- The fixed core of a drone's outrunner motor: it carries the stator and both bearings, and bolts to the arm.
- Heights are from the arm's top face.
- Arm: four M3 screws on a 19 mm circle, entering 4 mm from below.
- Stator: 12 mm bore, 7 mm high, its underside at 7 mm. The coils hang down to 4.9 mm between radii 8.4 and 12.6 mm.
- Two bearings, 4 × 9 × 4 mm, from 1.5 to 5.5 mm and from 10.6 to 14.6 mm.
- The rotor turns above 15 mm and outside the stator.
- Load: 21 N upwards, reaching the lower bearing from the shaft; 0.33 N m peak torque from the stator.
- 21,000 rpm, hot windings, cooling air from outside.
- 8,000 a year.

Bearings at 21,000 rpm need seats in line, so the boss and both seats are turned in one chucking from 7075-T6 bar, the far seat with a back-boring tool. The four lobes are then milled, drilled and tapped.

Between the seats the bore steps down to 8 mm. The lower bearing's outer ring pulls up against this step, so the 21 N of thrust doesn't rest on glue. The seats are 9.02 mm, leaving a thin gap for retaining compound, which still holds when the hot boss opens.

The stator is bonded on an 11.96 mm boss and sits on a 14 mm shoulder at 7 mm. Peak torque puts only about 0.2 MPa on that bond.

The lobes are 4.2 mm thick: enough for 4 mm of screw, and 0.7 mm below the coils. Between them the foot is open, so air can reach the windings.

The model, in CadQuery:

```python
"""Motor base."""

import math

import cadquery as cq

M3 = 3
MOTOR_PCD, LOBE_R, LOBE_T, HUB_D = 19, 3.1, 4.2, 14  # four M3 on a 19 mm circle
STATOR_BORE = 12
STATOR_Z = 7
GLUE = 0.04  # bond line, on the diameter
BEARING_W = 4
BEARING_SEAT, BEARING_STEP = 9.02, 8  # the outer rings are bonded with retaining compound for 175 C, which holds as the hot boss opens
LOWER_BEARING_Z, BOSS_TOP = 1.5, 14.6
EDGE = 0.3  # lead-in chamfers


def turned(profile):
    """A solid of revolution about z from its (radius, z) corners."""
    return cq.Workplane("XZ").polyline(profile).close().revolve(360, (0, 0, 0), (0, 1, 0))


def base_profile():
    hub, boss, seat, step = HUB_D / 2, (STATOR_BORE - GLUE) / 2, BEARING_SEAT / 2, BEARING_STEP / 2
    lower, upper = LOWER_BEARING_Z + BEARING_W, BOSS_TOP - BEARING_W
    return [(seat + EDGE, 0), (hub, 0), (hub, STATOR_Z), (boss, STATOR_Z), (boss, BOSS_TOP - EDGE), (boss - EDGE, BOSS_TOP), (seat + EDGE, BOSS_TOP),
            (seat, BOSS_TOP - EDGE), (seat, upper), (step, upper), (step, lower), (seat, lower), (seat, EDGE)]


# lobes drawn along x and y, then turned to 45 degrees
foot = cq.Workplane("XY").circle(HUB_D / 2 + 0.5).extrude(LOBE_T)
for angle in (0, 90):
    foot = foot.union(cq.Workplane("XY").slot2D(MOTOR_PCD + 2 * LOBE_R, 2 * LOBE_R, angle).extrude(LOBE_T))
foot = (
    foot.edges("|Z")
    .filter(lambda e: math.hypot(e.Center().x, e.Center().y) < HUB_D / 2 + 0.6)
    .fillet(2.1)
    .cut(cq.Workplane("XY").circle(STATOR_BORE / 2).extrude(LOBE_T))
    .cut(cq.Workplane("XY").polarArray(MOTOR_PCD / 2, 0, 360, 4).circle(M3 / 2).extrude(LOBE_T))
    .rotate((0, 0, 0), (0, 0, 1), 45)
)

base = foot.union(turned(base_profile()))

result = base
```
